Without a key, drivers stand across the joint between a lock's plug and its housing and stop the plug turning. This driver is the partner of a key pin 3.5 mm long.

All distances are from the plug's axis:
- The resting key pin ends at 2.1 mm. The joint is at 4.96 to 5.0 mm.
- Plug bore and housing chamber are both 2.0 mm across, and up to 0.13 mm out of line when the driver has to drop back.
- Behind it, a spring of 1.8 mm outside diameter needs 6.2 mm, up to a cover at 12.4 mm.
- With the right key in, the driver rides on the plug's round surface.
- Someone forcing the plug applies 0.5 N·m, and one driver may have to take it all.
- Damp. About 200,000 a year, on average one to a lock over all key codes.

The length follows from the row of parts: 12.4 − 6.2 − 2.1 = 4.1 mm. At rest 2.9 mm of it stands in the plug and 1.2 mm in the housing, so it bars the joint firmly on both sides.

A 1.8 mm diameter leaves 0.2 mm of play, more than the 0.13 mm misalignment, so the spring can always push it home. It also matches the spring's outside.

Forced with 0.5 N·m, a single driver sees 0.5 / 0.00496 = 101 N across 2.54 mm², or 40 MPa in shear. Free-cutting brass carries that and suits an automatic lathe.

Both ends are flat with a 0.1 mm chamfer. This removes the burr and keeps nearly the full width at the joint. Both ends are alike, so it can be dropped in either way round.

The part in CadQuery (millimetres):

```python
"""Long driver. z = 0 is the end on the key pin, at rest 2.1 mm from the plug's axis, and +z points away from that axis."""

import cadquery as cq

BORE_D = 10
CHAMBER_D = 2
PLUG_PLAY = 0.08
DRIVER_PLAY = 0.2
PLUG_D = BORE_D - PLUG_PLAY
DRIVER_D = CHAMBER_D - DRIVER_PLAY
PIN_CHAMFER = 0.1
STACK_L = 7.6
KEY_BACK = 4.75
SHORT, HALF_SHORT, MEDIUM, LONG, EXTRA_LONG = SIZES = range(5)  # the series of key pins, and of the cuts that suit them
CUT_TOP, CUT_STEP = 6.2, 0.5  # the blade's height under a short pin, and the step from size to size
CUT_HEIGHTS = [CUT_TOP - size * CUT_STEP for size in SIZES]
PIN_LENGTHS = [round(KEY_BACK + PLUG_D / 2 - height, 1) for height in CUT_HEIGHTS]
size = SHORT

pin = (
    cq.Workplane("XY")
    .circle(DRIVER_D / 2)
    .extrude(STACK_L - PIN_LENGTHS[size])
    .edges("%CIRCLE")
    .chamfer(PIN_CHAMFER)
)

result = pin
```
